This block is the only fixed support of a small positioning table. Datum: the screw axis at the block's front face.

- Machine ledge: 15.5 mm below the axis, 75 wide, 30 deep. Two M6 screws from above, 60 apart, 15 behind the front face.
- Two 12 h6 guide rods, 19 either side of the axis, leave the back face. They end 133 behind the front face and are 130 long.
- Screw bearings: 13 × 5 mm, starting 1 behind the front, outer ring floating; and 17 × 9 mm, starting 14 behind it, held from the back by an M20 × 1 ring 6.5 long.
- A drive plate on the front: four M3 on a 15 mm square, and 3 mm dowels 10 from the axis.
- The carriage stops against the back face, 30 behind the front, with 200 N.

The rods carry 60 N down and 100 N sideways, 68 mm beyond the back face. Indoors, wiped with mild cleaner. 300 a year.

Everything here depends on the rods and the screw being parallel. So the block is one piece of 6061-T6, 75 × 30 × 29.5 mm, milled with all rod and bearing seats cut in one holding, then clear anodised.

The rod seats are 12.03 mm, for bonding. Pressed rods would squeeze the bearing seat, which is only 4.5 mm away. The play in a seat could put its rod's far end over 0.1 mm out, so the compound cures with the carriage on both rods as their jig. The seats are 27 mm deep to carry the overhung load, and a 2 mm vent near each bottom lets air out as the rod goes in.

A 13 mm bore runs right through. From the back it opens to 17 mm, which leaves a shoulder 14 mm from the front for the main bearing. The M20 × 1 thread is 6.5 mm deep over a core hole 8 mm deep, so the ring seats on the bearing and not on the tap's lead.

The M6 heads sink into 11 mm counterbores. Four dowel holes and the square of M3 threads let the drive plate point in any of four directions.

CAD program (build123d, mm):

```python
"""Bearing block."""

from build123d import *

WIDTH = 75
ROD_PITCH = 38
HOLE_PITCH = 60
LEAD_IN = 0.4
PITCH = {2: 0.4, 2.5: 0.45, 3: 0.5, 6: 1}
CLEAR = {2: 2.4, 2.5: 2.9, 3: 3.4, 6: 6.6}
CBORE_D, CBORE_DEPTH = 11, 6.5  # DIN 974-1 for M6
BLOCK_L, BLOCK_H, BLOCK_FOOT = 30, 29.5, 15.5
BLOCK_HOLE_Y = 15
ROD_SEAT_D, ROD_SEAT_DEPTH = 12.03, 27  # bonded on 12 h6, so that the bearing seats between them stay round
VENT_D, VENT_Y = 2, BLOCK_L - ROD_SEAT_DEPTH + 1  # lets the air out of each seat as its rod goes in
BEARING_D = 17
BEARING_Y = 14
SUPPORT_D = 13
RING_D, RING_PITCH, RING_THREAD_DEPTH, RING_CORE_DEPTH = 20, 1, 6.5, 8  # M20 x 1; the tap's lead ends past the ring
DRIVE_SQUARE, DRIVE_THREAD, DRIVE_DRILL = 15, 7.5, 9  # four M3, for four drive positions
DOWEL_R = 10
DOWEL_SLIP_D = 3.02
DOWEL_SLIP_DEPTH = 6
DOWEL_DRILL_D, REAM_ROOM = 2.8, 1
UP = (Align.CENTER, Align.CENTER, Align.MIN)
DOWN = (Align.CENTER, Align.CENTER, Align.MAX)
ROD_XS = (-ROD_PITCH / 2, ROD_PITCH / 2)
HOLE_XS = (-HOLE_PITCH / 2, HOLE_PITCH / 2)
DRIVE_HOLES = [(x * DRIVE_SQUARE / 2, y * DRIVE_SQUARE / 2) for x in (-1, 1) for y in (-1, 1)]
DOWEL_HOLES = [(0, -DOWEL_R), (0, DOWEL_R), (-DOWEL_R, 0), (DOWEL_R, 0)]


def bore(d, depth, lead=0.0):
    """A flat-bottomed hole down from each current location, with a lead-in."""
    Cylinder(d / 2, depth, align=DOWN, mode=Mode.SUBTRACT)
    if lead:
        Cone(d / 2, d / 2 + lead, lead, align=DOWN, mode=Mode.SUBTRACT)


def tapped(d, thread, drill):
    """A blind metric thread over its deeper core hole."""
    bore(d, thread)
    bore(d - PITCH[d], drill)


def along_rods(x, y, z=0):
    """A place whose z points along the rods, from the front face toward the back."""
    return Location((x, y, z), (-90, 0, 0))


def toward_belt(x, y, z=0):
    """A place whose z points out of the front face, and whose y points up."""
    return Location((x, y, z), (90, 0, 0))


def downward(x, y, z):
    return Location((x, y, z), (180, 0, 0))


with BuildPart() as block:
    with Locations((0, BLOCK_L / 2, -BLOCK_FOOT)):
        Box(WIDTH, BLOCK_L, BLOCK_H, align=UP)
    with Locations(*[(x, BLOCK_HOLE_Y, BLOCK_H - BLOCK_FOOT) for x in HOLE_XS]):
        bore(CLEAR[6], BLOCK_H)
        bore(CBORE_D, CBORE_DEPTH)
    with Locations(*[along_rods(x, BLOCK_L) for x in ROD_XS]):
        bore(ROD_SEAT_D, ROD_SEAT_DEPTH, LEAD_IN)
    with Locations(*[downward(x, VENT_Y, -BLOCK_FOOT) for x in ROD_XS]):
        bore(VENT_D, BLOCK_FOOT)
    with Locations(along_rods(0, BLOCK_L)):
        bore(SUPPORT_D, BLOCK_L)
        bore(BEARING_D, BLOCK_L - BEARING_Y)
        bore(RING_D - RING_PITCH, RING_CORE_DEPTH)
        bore(RING_D, RING_THREAD_DEPTH)
    with Locations(along_rods(0, BLOCK_L - RING_CORE_DEPTH)):
        bore(BEARING_D, LEAD_IN, LEAD_IN)
    with Locations(toward_belt(0, 0)):
        bore(SUPPORT_D, LEAD_IN, LEAD_IN)
    with Locations(*[toward_belt(x, 0, z) for x, z in DRIVE_HOLES]):
        tapped(3, DRIVE_THREAD, DRIVE_DRILL)
    with Locations(*[toward_belt(x, 0, z) for x, z in DOWEL_HOLES]):
        bore(DOWEL_SLIP_D, DOWEL_SLIP_DEPTH, LEAD_IN)
        bore(DOWEL_DRILL_D, DOWEL_SLIP_DEPTH + REAM_ROOM)

result = block.part
```
